This base carries the four 250 V, 3 A poles of a plug-in timer relay, 300,000 a year, at -10 to 50 °C, with contacts 7.9 mm above its plug face. From the middle of that face, blades 2.6 x 0.5 mm, with 3.2 mm shoulders from 1 mm up, stand at x ±2.2 and ±6.6 mm in rows at y 9.35, 5.25 and -1.05 mm, and two supply blades at (±6.6, -7.4); the magnet's foot, 7.8 mm wide with an M2 thread and notched edges, lies 4.5 mm up at y -6.85 mm, and a support's four pegs enter at (±8, 11) and (±8, -4.7). A case, 18.8 x 25.1 mm inside with 1.2 mm walls, slides on one way round, and its two side windows, 4.1 mm wide at y 0 and 2.65 to 4.95 mm up, take the whole pull of unplugging.

One injection moulding places the blades, magnet, support and case. Glass-filled PBT, V0, holds the blades when they are warm. A blade's plug end passes its slot with 0.12 mm play; only the shoulder's edges are gripped, and a ledge 1 mm up stops it. Neighbouring shoulders are 4.4 - 3.2 = 1.2 mm apart, so 0.95 mm barriers stand between the contacts and rise to 10.6 mm, past them. Shields 0.9 mm thick part the outer poles from the case's windows.

Two taper dowels centre the magnet's foot, and its screw's head is sunk in a 2.4 mm well, clear of the socket. The catches stand 0.6 mm out, with ledges raked by 15° to draw the case down. The flange is notched beneath them, so the mould forms the ledges without slides. A key tab on one narrow side stops the case going on reversed.

The model, in build123d:

```python
"""Base."""

from math import radians, tan
from build123d import *

DRAFT = 0.5
PLAY = 0.2
CUT_PLAY = 0.3
SIDES = (1, -1)
ON_Z = (Align.CENTER, Align.CENTER, Align.MIN)
FROM_Y = (Align.CENTER, Align.MIN)
PITCH = 4.4
BLADE_W = 2.6
BLADE_T = 0.5
COLUMNS = [k * PITCH for k in (1.5, 0.5, -0.5, -1.5)]
BREAK_Y = 9.35
MAKE_Y = BREAK_Y - 4.1
COMMON_Y = MAKE_Y - 6.3
SUPPLY_Y = COMMON_Y - 6.35
POLE_PINS = [(x, y) for y in (BREAK_Y, MAKE_Y, COMMON_Y) for x in COLUMNS]
SUPPLY_PINS = [(s * COLUMNS[0], SUPPLY_Y) for s in SIDES]
STANDOFF = 0.4  # ribs and bosses, which sit on the socket
SHOULDER_W = 3.2
SLOT_PLAY, FLARE = 0.12, 0.3  # round a blade's plug end, and the lead-in of slots and holes
CASE_W = 21.2
CASE_H = 27.5
CASE_R = 0.8
WALL = 1.2
WINDOW_L = 2.3
WINDOW_Z = 3.8
KEY_W = 4.7
FLANGE_W, FLANGE_H, FLANGE_T, FLANGE_R, FLOOR_Z = 20.8, 27.2, 1, 0.9, 3
SPIGOT_W, SPIGOT_H = CASE_W - 2 * WALL - PLAY, CASE_H - 2 * WALL - PLAY
NOTCH_H, NOTCH_Y, CATCH_H, CATCH_OUT, CATCH_WALL = 6, -1.05, 3.8, 0.6, 0.9
CATCH_RAKE = tan(radians(15))  # the ledge wedges on the window's edge, and draws the case down on the flange
CATCH_Z = WINDOW_Z - WINDOW_L / 2 + (CATCH_OUT - PLAY / 2) * CATCH_RAKE
RIB_W, RIB_L, RIB_Y = 0.9, 12.8, 4.3
EDGE_RIB_W, EDGE_RIB_L, EDGE_RIB_X = 1.1, 15, 8.7
BOSS_D, WELL_D, WELL_DEPTH, SCREW_Y = 4.4, 8, 2.4, -6.85
EJECTOR_D, EJECTOR_DEPTH = 1.8, 0.1
EJECTORS = [(k * PITCH, 12.2) for k in (-1, 0, 1)] + [(x, 2.6) for x in COLUMNS] + [(x, -12.3) for x, _ in SUPPLY_PINS]
SEAT_W, SEAT_Z, DOWEL_D = 9.8, 4.5, 1.6
BARRIER_T, BARRIER_Y, BARRIER_Z, LOW_BARRIER_Z = 0.95, 11, 10.6, 7
SHIELD_FROM, SHIELD_TO, SHIELD_Z = -3.6, 9.8, 8.5
SCREW_HOLE = 2.4
FOOT_W = 7.8
FOOT_Y = SCREW_Y + 3
POLE_Y = 4.2
LEG_X = 8
LEG_Y = 11
LOW_LEG_Y = -4.7
PEG_D = 1.4
PEG_L = 1.3
PEG_TIP = 0.5
LEGS = [(s * LEG_X, y) for s in SIDES for y in (LEG_Y, LOW_LEG_Y)]


def plug_plane(z):
    return Plane.XY.offset(z)


def half_round_rib(length, width):
    with BuildPart() as rib:
        with Locations((0, RIB_Y, width / 2 - STANDOFF)):
            Cylinder(width / 2, length, rotation=(90, 0, 90))
        fillet(rib.edges().filter_by(GeomType.CIRCLE), 0.4 * width)
    return rib.part


def blade_slot():
    """The plug end passes freely; only the edges of the blade's shoulder are gripped."""
    with BuildPart() as slot:
        Box(BLADE_W + SLOT_PLAY, BLADE_T + SLOT_PLAY, 2 * FLOOR_Z)
        with BuildSketch(Plane.YZ):
            Polygon((0, FLANGE_T), (BLADE_T / 2, FLANGE_T), (BLADE_T / 2, FLOOR_Z - FLARE), ((BLADE_T + FLARE) / 2, FLOOR_Z), (0, FLOOR_Z), align=None)
            mirror(about=Plane.YZ)
        extrude(amount=(SHOULDER_W + SLOT_PLAY / 2) / 2, both=True)
    return slot.part


with BuildPart() as base:
    with BuildSketch():
        RectangleRounded(FLANGE_W, FLANGE_H, FLANGE_R)
        with Locations([(s * FLANGE_W / 2, NOTCH_Y) for s in SIDES]):
            Rectangle(FLANGE_W - SPIGOT_W, NOTCH_H, mode=Mode.SUBTRACT)
    extrude(amount=FLANGE_T)
    fillet([e for e in base.edges().group_by(Axis.Z)[0] if abs(e.center().Y - NOTCH_Y) > NOTCH_H], 0.2)
    with BuildSketch(plug_plane(FLANGE_T)):  # spigot inside the case, with the key tab
        RectangleRounded(SPIGOT_W, SPIGOT_H, CASE_R)
        Rectangle(KEY_W, FLANGE_H / 2, align=FROM_Y)
    extrude(amount=FLOOR_Z - FLANGE_T)
    root, nose, ledge, tip = SPIGOT_W / 2 - 0.1, SPIGOT_W / 2 + CATCH_OUT, CATCH_Z, WINDOW_Z + WINDOW_L / 2
    with BuildSketch(Plane.XZ):  # ramped catches
        Polygon((root, ledge - (nose - root) * CATCH_RAKE), (nose, ledge), (nose, ledge + 0.8), (root, tip), align=None)
        mirror(about=Plane.YZ)
    extrude(amount=CATCH_H / 2, both=True)
    with BuildSketch(plug_plane(FLOOR_Z)), Locations((0, SHIELD_FROM)), GridLocations(SPIGOT_W - CATCH_WALL, 0, 2, 1):
        Rectangle(CATCH_WALL, SHIELD_TO - SHIELD_FROM, align=FROM_Y)  # shields between the outer poles and the windows
    extrude(amount=SHIELD_Z - FLOOR_Z, taper=DRAFT)
    chamfer(base.edges().group_by(Axis.Z)[-1], 0.25)

    with GridLocations(PITCH, 0, 3, 1):
        add(half_round_rib(RIB_L, RIB_W))
    with GridLocations(2 * EDGE_RIB_X, 0, 2, 1):
        add(half_round_rib(EDGE_RIB_L, EDGE_RIB_W))
    with BuildSketch(), Locations(SUPPLY_PINS):
        Circle(BOSS_D / 2)
    extrude(amount=-STANDOFF)
    fillet(base.edges(Select.LAST).group_by(Axis.Z)[0], 0.15)
    with BuildSketch(), Locations(EJECTORS):
        Circle(EJECTOR_D / 2)
    extrude(amount=EJECTOR_DEPTH, mode=Mode.SUBTRACT)

    for start, top in ((POLE_Y - 0.5, BARRIER_Z), (FOOT_Y + 0.5, LOW_BARRIER_Z)):  # pole barriers
        with BuildSketch(plug_plane(FLOOR_Z)), Locations((0, start)), GridLocations(PITCH, 0, 3, 1):
            Rectangle(BARRIER_T, BARRIER_Y - start, align=FROM_Y)
        extrude(amount=top - FLOOR_Z, taper=DRAFT)
    with BuildSketch(plug_plane(FLOOR_Z)), Locations((0, SCREW_Y)):  # seat for the yoke's foot, walled off from the blades
        Rectangle(SEAT_W, WELL_D)
    extrude(amount=LOW_BARRIER_Z - FLOOR_Z, taper=DRAFT)
    with BuildSketch(plug_plane(SEAT_Z)), Locations((0, FOOT_Y + CUT_PLAY / 2 - WELL_D)):
        Rectangle(FOOT_W + CUT_PLAY, WELL_D, align=FROM_Y)
    extrude(amount=LOW_BARRIER_Z - SEAT_Z, mode=Mode.SUBTRACT)
    with Locations((0, SCREW_Y, SEAT_Z)), GridLocations(FOOT_W, 0, 2, 1):  # taper dowels, tight in the foot's notches when it is down
        Cone(DOWEL_D / 2, DOWEL_D / 2 - FLARE, LOW_BARRIER_Z - SEAT_Z, align=ON_Z)
    with Locations((0, SCREW_Y, 0)):
        Cylinder(WELL_D / 2, WELL_DEPTH, align=ON_Z, mode=Mode.SUBTRACT)
        Cylinder(SCREW_HOLE / 2, SEAT_Z, align=ON_Z, mode=Mode.SUBTRACT)
    with Locations(POLE_PINS + SUPPLY_PINS):
        add(blade_slot(), mode=Mode.SUBTRACT)
    with Locations(plug_plane(FLOOR_Z)), Locations(LEGS):
        CounterSinkHole(PEG_D / 2, PEG_D / 2 + FLARE, PEG_L + PEG_TIP + 0.1)

result = base.part
```
